Inside a 63 A breaker pole, a part swinging 24° on a fixed 3 mm pin must pass the drive's movement on to the moving contact, beside a bimetal that can reach about 145 °C. Measured from the pin (along the pole/forward) when closed, a 2 mm drive wire acts at 0/10.2 mm, on a latch that this part carries on a 1.5 mm pin at 7.3/8.5 mm; a 3.6 mm contact spring and a 2.8 mm opening spring, the latter 6 mm off the pole's middle plane, both press about 7 mm behind the pin, and the 5 × 2.5 mm contact in the middle plane is to be taken along 13 mm behind it after the first 5° of opening. When the latch lets go, the part must open although the wire stands still, and when the contact is welded the wire pulls it with up to about 310 N; 120,000 are needed a year.

One moulding has to hold a latch, seat two springs and tear at a welded contact while hot. PPS with 40% glass still has about half of its strength at 145 °C, some 85 MPa, and is flame retardant by nature.

The base is a plate 2.1 mm thick, lying 1.05 mm beside the contact. Its hub is 5 mm long on the pin, to resist tilting.

The drive wire runs in a curved slot 2.6 mm wide at 10.2 mm radius. It is long enough for the carrier to swing its whole 24° round a standing wire after a trip. The slot's other end is a horn, by which the wire pulls the carrier open. A raised spine ties horn, hub and latch post together.

Behind the pin a lug reaches across the contact's face, 5° away when closed, so the spring relaxes first and then the lug lifts the contact. On a weld it bears up to 310 × 10.2/13 = 243 N, so its loaded root has a 0.8 mm radius. The force acts 2.3 mm above the plate and the root's section modulus is about 12 mm³, so it bends the root with 243 × 2.3/12 = 47 MPa, a little over half of what the hot material bears.

The model, in CadQuery:

```python
"""Contact carrier. Swings on the main pin; it bears the latch, closes the contact through its spring and lifts it off by a lug.

The link pulls it open by the horn at the end of its slot. Horn, spine and lug bear the motor's stall torque,
so a welded contact is torn off, or keeps the yoke from OFF."""

from math import atan2, cos, degrees, dist, hypot, radians, sin, sqrt, tan
import cadquery as cq

DRAFT = 0.6
PLAY = 0.1  # of a hole round its pin, and of a guide
RUN = 0.2  # of a moulded hole that turns on its pin
PITCH = 18
POLE_HALF = PITCH / 2
AXLE = (-12, 54.5)
MAIN_PIN = (6, 41.5)
MAIN_PIN_D = 3
THROW = 38
CRANK_R, CRANK_ON = 5.5, -23  # 14 degrees past dead centre when closed; at OFF the link stands 0.7 off the tooth, so the latch resets
LATCH_PIVOT = (7.3, 8.5)
LINK_END = (0, 10.2)
LATCH_T = 1.2
LINK_D = 2
PIN_D = 1.5
TRACK_SLOPE = 12  # of the link's straight track: the pressure angle is 51 degrees at OFF, and less from there on
SHELF_R, SHELF_W, SHELF = 8.9, 1.2, (60, 110)  # on the carrier: it keeps the link up to the tooth, and its end stops the latch's heel
TAIL_R, TAIL_SLANT, TAIL_END = 11.6, 18, -1.1  # the underside of the latch's tail, which rests on the carrier's horn
LAYER = (2.3, 4.4)  # trip lever on one side of the contact, carrier on the other
HUB_R, HUB_SPAN = 3.2, (1.4, 6.4)
OPENING = 17.5
WIPE = 5
SWING, OVERSWING = OPENING + WIPE, 1.5  # of the carrier, and beyond that as the toggle passes dead centre
CONTACT_W = 5
CONTACT_T = 2.5
SPRING_ARM, SPRING_SEATS = -7, (2.1, 8.1)
OPENER_Y = -7
OPENER_SEATS = (-8, 1.5)
PIN_TIGHT = 0.015


def polar(r, angle, centre=(0, 0)):
    return (centre[0] + r * cos(radians(angle)), centre[1] + r * sin(radians(angle)))


def turned(point, angle, centre=(0, 0)):
    """A point given about the centre, turned about it."""
    return polar(hypot(*point), degrees(atan2(point[1], point[0])) + angle, centre)


def link_stroke():
    """How far the end of the link runs back along its track when the toggle goes to OFF."""
    along, off = turned((CRANK_OFF[0] - END_CLOSED[0], CRANK_OFF[1] - END_CLOSED[1]), -TRACK_SLOPE)
    return -along - sqrt(LINK_L**2 - off**2)


CRANK_CLOSED, CRANK_OFF = (polar(CRANK_R, CRANK_ON + a, AXLE) for a in (0, 2 * THROW))
END_CLOSED = turned(LINK_END, 0, MAIN_PIN)
LINK_L = dist(CRANK_CLOSED, END_CLOSED)
LINK_STROKE = link_stroke()
END_OFF = polar(-LINK_STROKE, TRACK_SLOPE, END_CLOSED)
LINK_SWING = degrees(atan2(MAIN_PIN[0] - END_OFF[0], END_OFF[1] - MAIN_PIN[1]))


def level(z, turn=0, centre=(0, 0)):
    """A horizontal workplane, its x axis turned about z."""
    return cq.Workplane(cq.Plane(origin=(*centre, z), xDir=(*polar(1, turn), 0), normal=(0, 0, 1)))


def outline(points, on, r=0):
    """A closed outline through (x, y) or (x, y, corner radius)."""
    spots = [cq.Vector(p[0], p[1]) for p in points]
    corners = []
    for k, spot in enumerate(spots):
        radius = points[k][2] if len(points[k]) > 2 else r
        back, ahead = (spots[k - 1] - spot).normalized(), (spots[(k + 1) % len(spots)] - spot).normalized()
        if radius:
            half = back.getAngle(ahead) / 2
            crown = spot + (back + ahead).normalized() * (radius / sin(half) - radius)
            corners.append((spot + back * (radius / tan(half)), crown, spot + ahead * (radius / tan(half))))
        else:
            corners.append((spot,))
    last = corners[-1][-1]
    sketch = on.moveTo(last.x, last.y)
    for corner in corners:
        if (corner[0] - last).Length > 1e-5:
            sketch = sketch.lineTo(corner[0].x, corner[0].y)
        if len(corner) > 1:
            sketch = sketch.threePointArc(corner[1], corner[2])
        last = corner[-1]
    return sketch.close()


def lean(height, draft=DRAFT):
    return height * tan(radians(draft))


def arc_ridge(r, span, width, z, height):
    """A drafted ridge along an arc about the main pin, with round ends."""
    foot, crest = width / 2, width / 2 - lean(abs(height))

    def radial(angle):
        return cq.Workplane(cq.Plane(origin=(0, 0, z), xDir=(*polar(1, angle), 0), normal=(*polar(1, angle - 90), 0)))

    ridge = (
        radial(span[0])
        .polyline([(r - foot, 0), (r + foot, 0), (r + crest, height), (r - crest, height)])
        .close()
        .revolve(span[1] - span[0], (0, 0), (0, 1))
    )
    for angle, side in zip(span, (-1, 1)):
        end = (
            radial(angle)
            .polyline([(r, 0), (r + side * foot, 0), (r + side * crest, height), (r, height)])
            .close()
            .revolve(180, (r, 0), (r, 1))
        )
        ridge = ridge.union(end)
    return ridge


def spring_seat(points, z, turn, height, floor, y, half):
    """A drafted block with a notch for a spring, open towards -x."""
    wider = lean(abs(height))
    notch = (
        level(z + height, turn)
        .moveTo(floor + wider - 2, y)
        .rect(4, 2 * (half + wider))
        .extrude(-height, taper=DRAFT)
    )
    return outline(points, level(z, turn)).extrude(height, taper=DRAFT).cut(notch)


near, far, seat = -LAYER[0], -LAYER[1], SPRING_SEATS[1] - 0.03
plate = [(-3.4, 0), (-8.4, -10.2), (-8.7, -12.8), (-6, -14.5), (-2, -14.8, 2), (8.9, -11), (9.8, -4.5), (9.6, 10.6, 2), (3, 14, 8), (-5, 13.4, 2), (-7.4, 9.6, 1.5), (-3.4, 5.7)]
cup = [(0.8, -2.5), (0.8, 2.5), (-1.3, 2.5), (-1.3, -2.5)]  # for the opening spring
cup_half = 1.6
abutment = [(-0.8, -2.85), (1.4, -2.85, 1.2), (1.4, 2.85, 1.2), (-0.8, 2.85)]  # for the contact spring
abutment_half = 1.95
face, lug_y, lug_back, root_r = 0.02 - CONTACT_W / 2, (-14.7, -11.2), -7.3, 0.8
lug = [(face, lug_y[0]), (face, lug_y[1]), (lug_back, lug_y[1], 0.5), (lug_back, -13.3, 0.5), (-4.6, lug_y[0], 0.5)]
horn = [(x, y) for x, y in ((TAIL_END, SHELF_R - SHELF_W), (1.8, SHELF_R - SHELF_W), (1.8, TAIL_R + 0.03), (TAIL_END, TAIL_R + 0.03))]
spine = [(-0.6, 3.9), (-0.6, 6.9), (7, 6.9), (7, 8.6), (-0.6, 10), (-0.6, 13.3), (-4.8, 13.1, 1.8), (-6.6, 9.6, 1.5), (-3.2, 5.9), (-3.2, 2.9)]  # ties horn, hub and post
back_ribs = [[(-6.8, -12.2), (6, -10.6)], [(-1.3, 2), (-1.3, 6.4)]]
post_d, post_top, abutment_top, cup_h, rib_t, slot_w = 3.7, LAYER[1] - LATCH_T - PLAY / 2, 2, 2.9, 2, LINK_D + 0.6
slot = (90 - SWING - OVERSWING, 90 + LINK_SWING - SWING - 0.8)

part = outline(plate, level(far), 0.6).extrude(near - far)
part = part.union(outline(lug, level(near, -WIPE)).extrude(CONTACT_T / 2 - near, taper=DRAFT))
lug_root = (*turned((face, sum(lug_y) / 2), -WIPE), near)
part = part.edges(cq.selectors.NearestToPointSelector(lug_root)).fillet(root_r)
part = part.union(outline(spine, level(near), 0.5).extrude(abutment_top - near, taper=DRAFT))
part = part.union(outline(horn, level(near, TAIL_SLANT)).extrude(LAYER[1] - near, taper=DRAFT))
part = part.union(arc_ridge(SHELF_R - SHELF_W / 2, SHELF, SHELF_W, near, LAYER[1] - near))
part = part.cut(arc_ridge(SHELF_R + slot_w / 2, slot, slot_w + 2 * lean(LAYER[1] - near), LAYER[1], far - LAYER[1]))
part = part.union(level(near).circle(HUB_R).extrude(-HUB_SPAN[0] - near, taper=DRAFT))
part = part.union(level(near).circle(HUB_R).extrude(-HUB_SPAN[1] - near, taper=DRAFT))
for (x0, y0), (x1, y1) in back_ribs:
    middle = level(far, degrees(atan2(y1 - y0, x1 - x0)), ((x0 + x1) / 2, (y0 + y1) / 2))
    part = part.union(middle.rect(hypot(x1 - x0, y1 - y0), rib_t).extrude(-HUB_SPAN[1] - far, taper=DRAFT))
part = part.union(level(near, centre=LATCH_PIVOT).circle(post_d / 2).extrude(post_top - near, taper=DRAFT))
abutment = [(seat + x, SPRING_ARM + y, *r) for x, y, *r in abutment]
part = part.union(spring_seat(abutment, near, -WIPE, abutment_top - near, seat, SPRING_ARM, abutment_half))
cup = [(OPENER_SEATS[1] - x, OPENER_Y + y) for x, y in cup]
part = part.union(spring_seat(cup, far, -SWING, -cup_h, OPENER_SEATS[1], OPENER_Y, cup_half))
part = part.cut(level(-POLE_HALF).circle((MAIN_PIN_D + RUN) / 2).extrude(PITCH))
part = part.cut(level(-POLE_HALF, centre=LATCH_PIVOT).circle((PIN_D - PIN_TIGHT) / 2).extrude(PITCH))

result = part
```
